- Ties a food warmer's pan ring to the stand's end wall, holds one lid hinge and stops the open lid.
- Datum: the wall's inner face, the middle of its length, the lid pivot's height (mm).
- Ring: flat outer face 56 in from the wall, lower edge 17 up; 125 N down.
- Stiffener on the wall: 14 deep, top 11 below datum.
- Hinge plate: 3 thick, 26 to 29 from the wall, 70 wide, lower edge 24 below datum. Lugs 78 over all carry it, undersides 18 up. It drops in from above and mustn't turn or shift more than 1 either way along the pivot.
- Stop: the lid's 3 mm arm, 35 to 38 from the wall, ends with a forward-pushing face 20 behind the middle, reaching 33 below datum; 410 N. Before that the arm needs 23 free below the pivot.
- Steam; 4,800 a year.

Three jobs meet within 56 mm, so I fold them into one laser-cut blank of 3 mm stainless 304.

The floor lies 28 mm below the pivot, clear of arm and hinge plate. Its 40 mm wide neck turns up as a tongue that laps the ring by 16 mm for the weld. The neck bends with 125 x 23 / 60 = 48 MPa. Its rear edge lies 20 mm behind the middle and is the lid's stop: 410 N on 3 x 3 mm is 46 MPa.

Two cheeks fold up 70.5 mm apart, so the hinge plate can't turn. Each has an open-topped slot 5 mm wide, 1 mm more than the plate on either side, with its bottom at 18 mm for the lugs. Sloped mouths guide the plate in. The cheeks step over the stiffener and reach the wall, where each has 41 mm of height to weld.

The part in OpenSCAD (millimetres):

```openscad
/*
Ring bracket. Welded to end wall and beam. Its cheeks hold the hinge plate; its tongue carries the pan ring and stops the open lid.

X runs from the middle of the stand to the wall, whose inner face lies at 314; Y runs to the back from the wall's middle, Z up from the pivot's height.
*/

$fn = 96;

FRAME_L = 632;
FRAME_T = 2;
FRAME_Z = 209;
LEDGE_W = 35;
BEAM_W = 14;
BEAM_H = 22;
WALL_X = FRAME_L / 2 - FRAME_T;
LEDGE_X = FRAME_L / 2 - LEDGE_W;
BEAM_X = WALL_X - BEAM_W;
LID_L = 552;
LID_Z = 269;
LID_EDGE = 22;  // above LID_Z, the axis of the lid's curve
PIVOT_DROP = 27;
PIVOT_Z = LID_Z - PIVOT_DROP;
PLATE_T = 3;
BUSH_T = 6;
HINGE_W = 70;
LUG_Z = 18;
LEAD = 4;
POCKET_PLAY = 0.5;  // across the plate
SIDE_PLAY = 1;  // along the pivot at each end

// ring bracket
FLOOR_DROP = 28;
CHEEK_TOP = 30;
TONGUE_W = 40;
TONGUE_LAP = 16;

ARM_X = LID_L / 2;
HINGE_X = ARM_X + PLATE_T + BUSH_T;
PLATE_R = 2 * PLATE_T;  // outside radius of the bracket's folds
POCKET_Y = (HINGE_W + POCKET_PLAY) / 2 + PLATE_T;  // over the cheeks
CHEEK_ROOT = PLATE_R - PLATE_T - FLOOR_DROP;
PAN_T = 0.8;
WATER_MOUTH = [505, 300];
SEAT_H = 17;

// the ring stands in a groove under the water pan's stepped rim
RING_H = 48;
RING_T = 2.5;
RING_GAP = 3;
RING_L = WATER_MOUTH[0] + 2 * (RING_GAP + RING_T);
SEAT_Z = LID_Z + LID_EDGE + SEAT_H;
RING_Z = SEAT_Z - PAN_T - RING_H;
TONGUE_TOP = RING_Z + TONGUE_LAP - PIVOT_Z;

floor = -FLOOR_DROP - PLATE_T;


// Points of a quarter circle, from one angle to another.
function quarter(centre, radius, from, to) =
    let (steps = ceil($fn / 4))
    [for (i = [0:steps])
        let (a = from + (to - from) * i / steps)
        centre + radius * [cos(a), sin(a)]];

// Section of a folded sheet; points run anticlockwise along its outside: top, corner, end of the flat.
module folded(points, radius, thickness) {
    side = points[0][0];
    top = points[0][1];
    bottom = points[1][1];
    end = points[2][0];
    inside = radius - thickness;
    centre = [side + radius, bottom + radius];
    polygon(concat(
        [[side, top]],
        quarter(centre, radius, 180, 270),
        [[end, bottom], [end, bottom + thickness]],
        quarter(centre, inside, 270, 180),
        [[side + thickness, top]]
    ));
}

// One side of the hinge's pocket, from the pivot's height. It reaches over the end beam; its slot holds the hinge plate's lug both ways.
module bracket_cheek() {
    beam = FRAME_Z + BEAM_H - PIVOT_Z;
    finger = HINGE_X - SIDE_PLAY;
    step = HINGE_X + PLATE_T + SIDE_PLAY;
    mouth = CHEEK_TOP - LEAD;
    translate([0, PLATE_T - POCKET_Y, 0])
        rotate([90, 0, 0])
            linear_extrude(PLATE_T)
                polygon([
                    [LEDGE_X, CHEEK_ROOT], [BEAM_X, CHEEK_ROOT], [BEAM_X, beam], [WALL_X, beam], [WALL_X, CHEEK_TOP], [step + LEAD, CHEEK_TOP],
                    [step, mouth], [step, LUG_Z], [finger, LUG_Z], [finger, mouth - LEAD / 2], [finger - LEAD / 2, mouth], [LEDGE_X, mouth],
                ]);
}

// The flat between the bracket's three folds.
module bracket_floor() {
    tongue = RING_L / 2 + PLATE_R;
    flat_w = 2 * (POCKET_Y - PLATE_R);
    inner_r = PLATE_T / 2;  // inner corners
    translate([0, 0, floor])
        linear_extrude(PLATE_T)
            offset(r = -inner_r) offset(delta = inner_r) {
                translate([LEDGE_X, -flat_w / 2])
                    square([BEAM_X - LEDGE_X, flat_w]);
                translate([tongue, -TONGUE_W / 2])
                    square([BEAM_X - tongue, TONGUE_W]);
            }
}

module tongue() {
    rotate([90, 0, 0])
        linear_extrude(TONGUE_W, center = true)
            folded(
                [[RING_L / 2, TONGUE_TOP], [RING_L / 2, floor], [LEDGE_X, floor]],
                PLATE_R,
                PLATE_T
            );
}

// half of the pocket, up to the middle of the floor
module pocket() {
    translate([LEDGE_X, 0, 0])
        rotate([90, 0, 90])
            linear_extrude(BEAM_X - LEDGE_X)
                folded(
                    [[-POCKET_Y, 0], [-POCKET_Y, floor], [0, floor]],
                    PLATE_R,
                    PLATE_T
                );
    bracket_cheek();
}

union() {
    bracket_floor();
    tongue();
    pocket();
    mirror([0, 1, 0]) pocket();
}
```
